Needed: a round punch for 25 mm holes, for the medium tool size of a turret punch press. It slides in a guide that presses on the sheet. Heights are from the guide's lower face.

- Guide: an end plate 5 mm thick with a 25.5 mm opening, then a 32 mm bore.
- Collar, screwed into the guide: its lower face, at 118 mm, holds the punch back. Its hole is 20.3 mm.
- Stripper spring, for a 20 mm rod, from 133 to 191 mm.
- Punch head: M20 x 1.5, from 191 to 209 mm. The ram strikes the head, so the punch must end below its top.
- At rest the tip is 1 mm above the guide's face. At a hit the punch moves up to 10 mm down in the guide, and further once reground.
- Force in 6 mm mild steel: π·25·6·320 = 151 kN.
- 60 a year.

Three diameters do three jobs: cutting, guiding and carrying the head. The punch is turned from D2, then hardened and ground, since its edge has to last in sheet steel.

The point is 25 mm thick and only 24 mm long. Above it the body is 31.96 mm for a length of 93 mm, which keeps the point upright over its die. Between the body's lower end and the guide's end plate lie 20 mm. A hit in 6 mm sheet uses 10 of them, and the rest is there for reground punches.

At 118 mm the body ends in a shoulder, which the spring pulls up against the collar. From there a 20 mm stem passes through collar and spring and ends 2 mm below the head's top.

The thread's core, 18.2 mm, is the weakest section: 151 kN over 259 mm² is about 580 N/mm². The corners at point and stem are rounded, as hardened D2 cracks from sharp ones.

CAD program (FreeCAD, mm):

```python
"""Punch B.

z points up, and z = 0 lies 25 mm below the guide's lower face.
"""

from math import cos, pi
import FreeCAD as App
import Part
from FreeCAD import Vector

CENTRE_HOLE = 4
ROOT_R = 1
NECK_R = 0.75

# thick turret tooling
BODY = 32
POINT = 25
STEM = 20

PUNCH_TIP_Z = 26
PUNCH_BODY_Z = (50, 143)
TOOL_TOP = 234
TOOL_PLAY = 0.04


def turned(points):
    """A profile of (diameter, z) or (diameter, z, radius) revolved about z.

    Corners with a radius are square.
    """
    corners = [Vector(p[0] / 2, 0, p[1]) for p in points]
    count = len(points)
    edges = []
    last = corners[0]
    for i in range(1, count + 1):
        corner = corners[i % count]
        radius = points[i % count][2] if len(points[i % count]) > 2 else 0
        start = end = corner
        if radius:
            start = corner + (corners[i - 1] - corner).normalize() * radius
            end = corner + (corners[(i + 1) % count] - corner).normalize() * radius
        if (start - last).Length > 1e-6:
            edges.append(Part.LineSegment(last, start).toShape())
        if radius:
            centre = start + end - corner
            middle = centre + (corner - centre).normalize() * radius
            edges.append(Part.Arc(start, middle, end).toShape())
        last = end
    face = Part.Face(Part.Wire(edges))
    return face.revolve(Vector(0, 0, 0), Vector(0, 0, 1), 360)


root, shoulder = PUNCH_BODY_Z
top = TOOL_TOP - 2
body = BODY - TOOL_PLAY
lead = 0.5
floor = STEM - 2 * NECK_R

result = turned([
    (0, PUNCH_TIP_Z),
    (POINT, PUNCH_TIP_Z),
    (POINT, root, ROOT_R),
    (body - 2 * lead, root),
    (body, root + lead),
    (body, shoulder),
    # The rounded undercut, in which the grinding wheel runs out.
    (floor, shoulder, NECK_R),
    (floor, shoulder + 2, NECK_R),
    (STEM, shoulder + 2),
    (STEM, top - lead),
    (STEM - 2 * lead, top),
    # For the tailstock, 60 degrees.
    (CENTRE_HOLE, top),
    (0, top - CENTRE_HOLE * cos(pi / 6)),
])
Part.show(result)
```
